Inside a robot's head one frame must carry the shells and the camera on the nodding servo. The datum is the nodding axis, which runs crosswise, at the head's mid-plane. The servo is 54 mm across, with its rear face 23 mm left of the mid-plane, four M3 threads there on a 44 mm circle, and leads leaving on an 11 mm circle. The helmet's pads are 78 mm to each side and 73 mm up, with screws 9 mm ahead and behind. The jaw covers' pads are 66 mm to each side and 36 mm up, with screws 20 mm ahead and behind. A 75 g camera has its back 58 mm ahead and 85 mm up, with two M3 threads 45 mm apart. The servo gives up to 8 N m. We need 100 a year, hidden from view.

Pads on both sides, a camera ahead and a servo off centre would take several brackets and their screws. One piece of sintered PA12 does it all, left unpainted since nobody sees it.

A 10 mm spine lies on the servo's rear face and rises beside it. It is 54 mm wide, so 8 N m bends it with under 2 MPa. A 14 mm hole in it passes the servo's leads.

Three beams cross the spine: one of 30 x 12 mm for the helmet and two of 10 x 10 mm for the jaw covers. The lower ones pass 7 mm clear of the servo. Their ends have 2.2 mm pilot holes, 12 mm deep, for 2.9 mm tapping screws.

An arm of 20 x 10 mm runs forward to a 5 mm plate, on which the camera is screwed from behind.

CAD program (build123d, mm):

```python
"""Head frame."""

from dataclasses import dataclass
from functools import cache
from build123d import *

NOD_Y, NOD_Z = 0, 1515
CLEARANCE = {3: 3.4, 4: 4.5, 5: 5.5, 6: 6.6, 8: 9, 10: 11}
PILOT_HOLE = 2.2  # for 2.9 tapping screws
FRONT = 3


@dataclass(frozen=True)
class Yoke:
    """An angle piece on a joint's output: a plate, and a foot at -y that carries the next joint."""
    hub: float
    out: float
    out_bolt: tuple
    radius: float  # of the plate's round end
    top: float  # the plate's outer face
    waist: float  # its width at the foot
    centre: float  # depth of the next link's axis
    foot: float  # diameter
    near: float
    far: float
    root: float = 0  # radius between plate and foot
    groove: float = 0  # depth of the wires' groove in the foot

    way = property(lambda k: max(k.out - 16, 12))  # the cable's hole in the plate


SERVO_D, SERVO_L, SERVO_HUB, SERVO_OUT, SERVO_BOLTS = 54, 44, 32, 24, 44
NECK_YOKE = Yoke(SERVO_HUB, SERVO_OUT, (3, 6), 24, 5, 32, 24, 44, 55, 64)
EAR_Z = 1588
EAR_SCREWS_Y, JAW_SCREWS, HEAD_BEAM, JAW_BEAM = (-9, 9), [(-20, 1551), (20, 1551)], 78, 66
CAMERA_AT = (58, 1600)
SPINE_T = 10
X, Y, Z = Vector(1, 0, 0), Vector(0, 1, 0), Vector(0, 0, 1)
SIDES = (-1, 1)


def frame(origin, z, y=None):
    """A place whose z axis, and y axis if given, point the ways named."""
    z = Vector(z)
    return Plane(origin, z_dir=z).location if y is None else Plane(origin, x_dir=Vector(y).cross(z), z_dir=z).location


def circle_of(d, count, z=0.0, first=0.0):
    return [Rot(0, 0, first + 360 * k / count) * Pos(d / 2, 0, z) for k in range(count)]


def holes(places, *steps):
    """Cuts a stepped hole along -z of each place; steps are (diameter, depth) from the mouth inward."""
    rim = [(0, 0, -steps[0][1]), *((d / 2, 0, -depth) for d, depth in steps), (0, 0, -steps[-1][1])]
    tool = Solid.revolve(Face(Wire.make_polygon(rim)), 360, Axis.Z)
    with Locations(*places):
        add(tool, mode=Mode.SUBTRACT)


def drill(places, d, depth, above=0.0):
    holes(places, (d, -above), (d, depth))


def servo_screws(z):
    return circle_of(SERVO_BOLTS, 4, z, 45)


def ear_screws(side, x):
    return [frame((side * x, y, EAR_Z), side * X) for y in EAR_SCREWS_Y]


def jaw_fixings(side, x):
    return [frame((side * x, y, z), side * X) for y, z in JAW_SCREWS]


NOD_REAR = NECK_YOKE.centre - FRONT - SERVO_L  # the nodding servo's rear face


def nod_frame():
    return frame((NECK_YOKE.centre, NOD_Y, NOD_Z), X, Z)


def camera_screws(y):
    return [frame((side * 22.5, y, CAMERA_AT[1]), -Y) for side in SIDES]


@cache
def make_head_frame():
    """A spine on the nodding servo, with beams to the ears and the jaw, and an arm for the camera.
    The origin lies in the head's mid-plane, 1515 mm below the nodding axis; x points right, y ahead and z up."""
    with BuildPart() as spine:
        with BuildSketch(Plane.YZ.offset(NOD_REAR)):
            with Locations((NOD_Y, NOD_Z)):
                Circle(SERVO_D / 2)
                Rectangle(SERVO_D, EAR_Z + 8 - NOD_Z, align=(Align.CENTER, Align.MIN))
        extrude(amount=-SPINE_T)
        with Locations((0, 0, EAR_Z)):
            Box(2 * HEAD_BEAM, 30, 12)
        with Locations(*((0, y, z) for y, z in JAW_SCREWS)):
            Box(2 * JAW_BEAM, 10, 10)
        with Locations((0, CAMERA_AT[0], EAR_Z - 5)):
            Box(62, 5, CAMERA_AT[1] - EAR_Z + 15, align=(Align.CENTER, Align.MAX, Align.MIN))
        with Locations((0, 0, EAR_Z)):
            Box(20, CAMERA_AT[0], 10, align=(Align.CENTER, Align.MIN, Align.CENTER))
        drill([nod_frame() * place for place in servo_screws(-FRONT - SERVO_L)], CLEARANCE[3], SPINE_T)
        drill([nod_frame() * Pos(0, 0, -FRONT - SERVO_L)], 14, SPINE_T)
        drill(camera_screws(CAMERA_AT[0] - 5), CLEARANCE[3], 5)
        for side in SIDES:
            drill([*ear_screws(side, HEAD_BEAM), *jaw_fixings(side, JAW_BEAM)], PILOT_HOLE, 12)
    return spine.part


result = make_head_frame()
```
